This is the left wall of a wall-hung bathroom cabinet, 5,000 a year. With the right wall it carries the drawers and takes the whole unit's load to the wall hangers, one on each side.

Datum: front lower corner of the inner face, x to the rear, z up. The top beds in silicone at z = 477 and reaches 20 mm outside the inner face. A batten lies behind at x = 455; drawer fronts stop at x = -3; nothing may hang below z = 0.

Six rail ends, 66 x 15 mm, butt on the inner face. Their middles (x, z): (8.5, 444), (8.5, 217), (33, 7.5), (422, 7.5), (447.5, 48), (447.5, 444). Numbers three and four lie flat, the others stand. Each brings a connector bolt at its middle (5 x 12 mm hole) and 6 x 30 dowels 22 mm either side along its width.

Drawer slides screw on at x = 37, 165, 261, at z = 68 and 301. The hanger has six holes: x = 367, 399, 431 at z = 287 and 319. The slides' screws are 4 x 13 mm and pass a 1 mm rail; the hanger's are 4.2 x 13 mm and pass a 2 mm plate. It pulls 1,630 N toward the wall and carries 1,370 N. The air is steamy, and the outside is in view.

Because the outside shows, every hole has to be blind and come from the inner face. That also lets a router bore the board in one clamping. I use 15 mm melamine-faced plywood, which stands steam and holds screws.

The outline fills the room, 455 x 477 mm. Front, bottom and rear edges are cut 0.5 mm short for ABS tape; the top edge stays bare, since the silicone seals it.

The bolt holes are 5 x 12 mm as asked. The dowel holes go 10 mm deep, two thirds of the board, which leaves 20 mm of each dowel for the rail. Slide pilots are 2.5 mm and hanger pilots 3 mm, all 12.5 mm deep, so 2.5 mm of board stays closed behind them.

Pull and weight on the hanger combine to 2,130 N, or 355 N a screw on average. Some screws take more, so this joint should be tested.

The part in OpenSCAD (millimetres):

```openscad
// Left side panel. x runs to the rear and y up, so y here is the brief's z.
// The bored inner face is on z = 0 and the board lies below it.

$fn = 96;

DEPTH = 455;
HEIGHT = 477;
BOARD = 15;
BAND = 0.5; // ABS edge band; sizes are as banded, and the boards are cut smaller by it
BATTEN_T = 4;
WALL = DEPTH + BATTEN_T; // top, wall bracket and batten meet the wall here
RAIL_W = 66;
MIDDLE_RAIL_Z = 217;
SET_BACK = 1;
RAILS = [ // x and z of each rail's middle, and the way that its cams face
    [SET_BACK + BOARD / 2, HEIGHT - RAIL_W / 2, [1, 0, 0]], // under the top
    [SET_BACK + BOARD / 2, MIDDLE_RAIL_Z, [1, 0, 0]], // behind the gap between the fronts
    [RAIL_W / 2, BOARD / 2, [0, 0, -1]], // front stretcher; the underside is open behind it
    [DEPTH - RAIL_W / 2, BOARD / 2, [0, 0, -1]], // rear stretcher
    [DEPTH - BOARD / 2, BOARD + RAIL_W / 2, [-1, 0, 0]], // lower rear rail
    [DEPTH - BOARD / 2, HEIGHT - RAIL_W / 2, [-1, 0, 0]], // upper rear rail
];
DOWEL_D = 6;
DOWEL_OFF = 22;
DOWEL_FACE = 2 / 3;
BOLT_PILOT = 5;
BOLT_DEEP = 12;
PILOT = 2.5;
BRACKET_PILOT = 3;
PANEL_PILOT_DEEP = 12.5;
SLIDE_Z = 68;
OUTER_HOLES = [37, 165, 261];
LEVELS = [0, 233]; // lower and upper drawer
BRACKET_Z = 352;
WINDOW_Z = 3;
HOOK_THROAT = 16;
HOOK_Z = BRACKET_Z + WINDOW_Z - HOOK_THROAT;
HANGER_HOLES = [for (x = [28, 60, 92], z = [-20, -52]) [x, z]];

PANEL_BOLTS = [for (rail = RAILS) [rail[0], rail[1]]];
PANEL_DOWELS = [
    for (rail = RAILS, off = [-DOWEL_OFF, DOWEL_OFF])
        [rail[0] + off * abs(rail[2][2]), rail[1] + off * abs(rail[2][0])]
];
PANEL_SLIDE = [for (level = LEVELS, x = OUTER_HOLES) [x, level + SLIDE_Z]];
PANEL_BRACKET = [for (p = HANGER_HOLES) [WALL - p[0], HOOK_Z + p[1]]];

EPS = 0.01;

// Blind holes, bored down from the inner face
module holes(points, d, deep) {
    for (p = points)
        translate([p[0], p[1], -deep])
            cylinder(d = d, h = deep + EPS);
}

difference() {
    translate([BAND, BAND, -BOARD]) // the top edge is sealed by the ceramic's bed of silicone
        cube([DEPTH - 2 * BAND, HEIGHT - BAND, BOARD]);
    holes(PANEL_BOLTS, BOLT_PILOT, BOLT_DEEP);
    holes(PANEL_DOWELS, DOWEL_D, DOWEL_FACE * BOARD);
    holes(PANEL_SLIDE, PILOT, PANEL_PILOT_DEEP);
    holes(PANEL_BRACKET, BRACKET_PILOT, PANEL_PILOT_DEEP);
}
```
